Lugs in pairs hold the ends of two lifting cylinders in a scissor lift. The cylinder's eye is 40 mm wide and 70 mm across, and turns on a 35 mm pin. Taken from the pin's axis, the face of the cross tube to which the lugs are welded is 50 mm away. The tube is 70 mm high there, with corners of 12 mm radius, so 46 mm of the face is flat. At a cylinder's upper end the pin lies 5 mm below the middle of this face, and the push tips upward. A flat keeper, 64 x 25 mm, locks the pin; its two M8 screws are 42 mm apart, 27 mm from the axis toward the tube. A cylinder pushes toward the tube with up to 80 kN, shared by its two lugs and up to 17 degrees off square; as the lift rises it tips to as much as 65 degrees, and its push falls to 25 kN. Each vehicle has four such pairs, so 160 lugs are needed a year.

Each lug takes 40 kN. At 15 mm thickness the pin bears on it with 40,000 / (35 x 15) = 76 MPa. Short of the foot, the weakest section lies across the two screw holes, where (66 - 16) x 15 mm carries 53 MPa. The foot's own corners stand off the tube's rounded ones, so only the 46 mm on the flat count. At 17 degrees, 11.7 kN acts across the lug and bends its foot with 11,700 x 50 / (15 x 46² / 6) = 111 MPa. The 38.25 kN along the lug add 38,250 / (46 x 15) = 55 MPa, which makes 166 MPa; the 5 mm offset at the upper end only eases this. That is under half the yield strength of S355 plate.

The outline is a 33 mm radius round the pin that runs straight to the tube. That makes the lug 66 mm wide, just enough to back the keeper.

The lugs are laser-cut, tapped and bored. The bore is 35.2 mm, because all lugs of one axis are welded on over a common mandrel, and the 0.2 mm lets the pin pass after the seams have pulled. One mouth has a 1 mm chamfer to lead the pin in. Every lug has the threads, so one part serves all eight places.

CAD program (CadQuery, mm):

```python
"""Ram lug."""

import cadquery as cq

SIDES = (1, -1)  # left, right
LEAD_IN = 1
RAM_PIN_D = 35
LUG_PLAY = 0.2  # lugs are bored over size, and welded on a mandrel
KEEPER_AT = 27
KEEPER_HOLES = 42
RAM_LUG_T = 15
RAM_LUG_R = 33
RAM_LUG_REACH = 50

KEEPER_SPOTS = [(s * KEEPER_HOLES / 2, KEEPER_AT) for s in SIDES]
hole = RAM_PIN_D + LUG_PLAY
radius = RAM_LUG_R
reach = RAM_LUG_REACH
thickness = RAM_LUG_T

lug = (
    cq.Workplane("XY")
    .moveTo(radius, 0)
    .lineTo(radius, reach)
    .lineTo(-radius, reach)
    .lineTo(-radius, 0)
    .threePointArc((0, -radius), (radius, 0))
    .close()
    .extrude(thickness)
)
lug = lug.cut(cq.Workplane("XY").circle(hole / 2).extrude(thickness))

# Chamfers the upper mouth of the lug's bore.
lug = (
    lug.faces(">Z")
    .edges(cq.selectors.RadiusNthSelector(0))
    .chamfer(LEAD_IN)
)

lug = lug.cut(cq.Workplane("XY").pushPoints(KEEPER_SPOTS).circle(8 / 2).extrude(thickness))

result = lug
```
